Six thin cables, 3.6 to 4 mm in diameter, run lengthwise under a robot's lifting deck and need something to be tied to.
- Two steel cross beams, each 60 mm wide, carry the part. Their middles lie at y = −220 and y = 300, and their undersides are level.
- Cable ties go round it at y = −178, −60, 70, 205 and 343.
- The cables weigh less than 1 kg together and do not move against the deck.
- A scissor lift works below, so the part should hang down as little as possible.
- 40 a year.

The last tie lies beyond the front beam, so the rail runs from y = −250 to 360: 610 mm, starting flush with the rear beam's edge and ending 17 mm past the tie.

A flat bar of 15 × 3 mm is enough. Between the beams it spans 460 mm. Even with 10 N in the middle and free ends it would sag 10 × 460³/(48 × 210,000 × 33.75) = 2.9 mm, and its welded ends reduce that. Lying flat under the beams, it takes only 3 mm of height from the lift.

It has no holes or slots, because a tie simply goes round the bar wherever one is wanted. S235 welds to the beams and is powder coated with them. Sawing to length is the only operation.

CAD program (FreeCAD, mm):

```python
"""Cable rail. Drawn along z: z = 0 is its rear end, at the robot's y = -250, and z runs forward; y is up."""

import FreeCAD as App
import Part
from FreeCAD import Vector

CABLE_RAIL = (15, 3)
CABLE_RAIL_Y = (-250, 360)

length = CABLE_RAIL_Y[1] - CABLE_RAIL_Y[0]

w, h = CABLE_RAIL
result = Part.makeBox(w, h, length, Vector(-w / 2, -h / 2, 0))
Part.show(result)
```
